Students handle this robot between runs, and its controller board needs a lid against fingers and loose wires that still lets them see the board. Sizes in mm from the board's middle, x left, y rear.

- Board: 49 x 75.2. Spacers, 5 high, stand at (±20.5, -34) and (-20.5, 34), for M3 screws from above. The fourth corner has none.
- Plugs rise from the right-hand header, anywhere from x -17.8 outwards, y ±25.4. Its 40 pins reach 8.5 above the board, and eight of them carry plugs.
- A supply plug, 5.1 x 2.5, rises at (-11.5, 33).
- A charging socket's sleeve, 6 thick, lies along the lid's rear edge, from x 12.5 to the left. Two cable ties, 2.5 x 1, hold it to the lid. Plugging in pulls with up to 20 N.
- Quantity: five a year.

A flat lid is enough, since the spacers already set the height. I laser-cut it from 4 mm clear cast acrylic to the board's own outline, with 3 mm corners.

Two openings let plugs through. The notch on the right is 53 long and reaches in to x -17, which leaves 0.8 mm beside the plugs and about 1 mm at each end. The one at the rear is 7 wide, with about 1 mm around the supply plug.

By itself the lid doesn't guard the right-hand header: a plug may go on any pin, so the notch stays open, and the 32 free pins end only 0.5 mm below the lid's top, where a finger or a loose wire can touch them. I've asked the wiring's designer to cover each free pin with a plug that has no wire: the same housings as the wired ones, 14 high, with crimp contacts to grip the pins and insulating tape over the open tops. They fit the notch as the wired plugs do and stand 7.5 mm above the lid. The radio's wires cross the header's front end lower than that, so I've asked for them to be led over the plugs. Students get the robot only once all 32 pins are covered.

All five holes are 3.2 mm. Three take the screws. The fourth corner is free, so a cable tie goes through there, and a second hole 6 mm further in takes the other. Two ties keep the socket from swivelling. Each hole leaves 2 mm of acrylic to the rear edge. If one tie took the whole 20 N, it would shear two faces of 2 x 4 mm at 1.3 MPa.

CAD program (CadQuery, mm):

```python
"""Controller cover."""

import cadquery as cq

M3_BOARD_HOLE = 3.2
PITCH = 2.54
CONTROLLER_W = 49
CONTROLLER_L = 75.2
POWER_PINS_XY = (-11.5, 33)
SPACER_X = 20.5
SPACER_Y = 34
COVER_T, COVER_R, COVER_NOTCH_W, COVER_NOTCH_L = 4, 3, 7.5, 53
TIE_APART = 6


def grid(ways, rows=1, pitch=PITCH, apart=PITCH):
    """Points about the origin, in rows along x, listed from the right, front before rear."""
    return [((n - (ways - 1) / 2) * pitch, (r - (rows - 1) / 2) * apart) for n in range(ways) for r in range(rows)]


SPACER_HOLES = grid(2, 2, 2 * SPACER_X, 2 * SPACER_Y)
SPACERS = SPACER_HOLES[:3]  # the rear left hole has no screw
TIE_HOLES = [(SPACER_X - k * TIE_APART, SPACER_Y) for k in (0, 1)]


def rounded_plate(width, length, radius):
    """A plate of the cover's thickness, standing on the XY plane, with rounded corners."""
    return (
        cq.Workplane("XY")
        .box(width, length, COVER_T, centered=(True, True, False))
        .edges("|Z")
        .fillet(radius)
    )


# for the jumpers on the right header
jumper_notch = rounded_plate(2 * COVER_NOTCH_W, COVER_NOTCH_L, 1).translate((-CONTROLLER_W / 2, 0, 0))
# for the power plug
power_notch = rounded_plate(7, 14, 1).translate((POWER_PINS_XY[0], CONTROLLER_L / 2, 0))

cover = (
    rounded_plate(CONTROLLER_W, CONTROLLER_L, COVER_R)
    .cut(jumper_notch)
    .cut(power_notch)
    .faces(">Z")
    .workplane(origin=(0, 0, 0))
    .pushPoints(SPACERS + TIE_HOLES)
    .hole(M3_BOARD_HOLE)
)

result = cover
```
